Three cartridge fuses in a 240 V, 30 A switch box end at clips that feed the outgoing wire lugs, and one insulating base must carry both, 31.5 mm in front of an earthed steel wall. Taking the line of the clips' M4 screws as datum, with poles at 38 mm pitch, the lugs' M4 screws lie 17 mm beyond it, and two M5 screws into the wall lie 16 mm beyond it, 65.5 mm to each side of the middle pole; neighbouring bases leave room from 27 mm before the datum to 46 mm beyond it. Strips 14 mm wide link clip to lug, the clips stand 26 mm high, and an 8 AWG neutral lead passes behind the base. Electricians tighten wires in the lugs on site; terminals need 19 mm between phases and 12.7 mm to earthed metal, and yearly demand is 2,000.

Joints that carry 30 A must stay tight, and plastic creeps under pressure. Each of the six terminal bosses therefore takes a flanged brass insert, and the screw clamps the copper onto brass.

The base is injection moulded in PBT-GF30 V0, which is stiff and flame-retardant, with 3 mm walls and 0.7 degrees of draft. A 55 mm long deck stands on two side skirts. Its ends are open, and the cross rib between the mounting bosses is only 11 mm deep, so the neutral lead passes behind.

Four barriers, 42 mm high, flank the three poles and stand 16 mm above the clips. Inside them, kerbs 6 mm high leave 14.6 mm for each 14 mm link. They stop it from twisting when a wire is tightened, and they lengthen the leakage path round the barriers' ends.

The two mounting bosses run the full depth to the wall, so their screws compress a column and do not bend the deck.

CAD program (build123d, mm):

```python
"""Load base.

x is counted across the whole switch: the line of the clips' screws, the brief's datum, lies at x = 179.05, and the lugs beyond it at greater x.
y = 0 is the middle pole. z = 0 is the deck's front face, and the steel wall lies behind it at z = -31.5.
"""

from build123d import *

T = 1.5
BACK = 156
REAR = BACK - T
AXIS = (114.5, 99)  # spindle and blade hinges
PITCH = 38
HINGE_H = 24
DRAFT = 0.7
WALL = 3
POLES = (-PITCH, 0, PITCH)
DECK_H = REAR - AXIS[1] - HINGE_H
BARRIER_H = 42
FOOT_PAD = 3
FUSE_L = 50.8
FERRULE = 12.7
FUSE_X = 160
CLIP_X = (FUSE_X - (FUSE_L - FERRULE) / 2, FUSE_X + (FUSE_L - FERRULE) / 2)
LUG_X = 196
INSERT_HOLE = (5.6, -11)
INSERT_FLANGE = (8, 0.8)
BOSS = 12
LOAD_INSERTS = [(x, y) for x in (CLIP_X[1], LUG_X) for y in POLES]
LOAD_DECK = (167, 222)
LOAD_FEET = [(195, y) for y in (-65.5, 65.5)]


def rect(x0, x1, y0, y1):
    return [(x0, y0), (x1, y0), (x1, y1), (x0, y1)]


def outline(points, r=0):
    """A polygon with its corners rounded."""
    with BuildSketch() as s:
        Polygon(*points)
        if r:
            fillet(s.vertices(), r)
    return s.sketch


def drafted(section, height):
    """A section drawn up or down from the mould's parting."""
    with BuildPart() as p:
        extrude(section, abs(height), taper=DRAFT)
        if height < 0:
            mirror(about=Plane.XY, mode=Mode.REPLACE)
    return p.part


def ribs(x0, x1, ys, height):
    with BuildSketch() as s, Locations([((x0 + x1) / 2, y) for y in ys]):
        Rectangle(x1 - x0, WALL)
    return drafted(s.sketch, height)


def bosses(places, d, height):
    with BuildSketch() as s, Locations(places):
        Circle(d / 2)
    return drafted(s.sketch, height)


def insert_holes(places):
    return bosses(places, *INSERT_HOLE) + bosses(places, INSERT_FLANGE[0] + 0.1, -INSERT_FLANGE[1])


def barriers(poles):
    return [(k - poles / 2) * PITCH for k in range(poles + 1)]


def kerbs(x0, x1, poles=POLES):
    """Low ribs that keep a clip or lug from turning on its screw, and lengthen the leakage path round the barriers' ends."""
    return ribs(x0, x1, [y + side * 8.8 for y in poles for side in (-1, 1)], 6)


def deck(x0, x1, height, feet, inserts):
    """A deck on two skirts, open at both ends for the leads."""
    side = feet[-1][1]
    with BuildPart() as p:
        add(drafted(outline(rect(x0, x1, -side - 7, side + 7), 3), -WALL))
        add(ribs(x0 + 1, x1 - 1, (-side, side), -height))
        add(ribs(-side, side, [-x for x in {x for x, y in feet}], -11), rotation=(0, 0, 90))
        for rise in (-height, FOOT_PAD):
            add(bosses(feet, BOSS, rise))
        add(bosses(inserts, BOSS, -13))
        add(insert_holes(inserts), mode=Mode.SUBTRACT)
        with Locations((0, 0, -height)):
            add(bosses(feet, 6.4, height + FOOT_PAD), mode=Mode.SUBTRACT)
    return p.part


with BuildPart() as p:
    add(deck(*LOAD_DECK, DECK_H, LOAD_FEET, LOAD_INSERTS))
    add(ribs(LOAD_DECK[0] + 1, LOAD_DECK[1] - 1, barriers(3), BARRIER_H))
    add(kerbs(LOAD_DECK[0] + 1, LOAD_DECK[1] - 1))

result = p.part
```
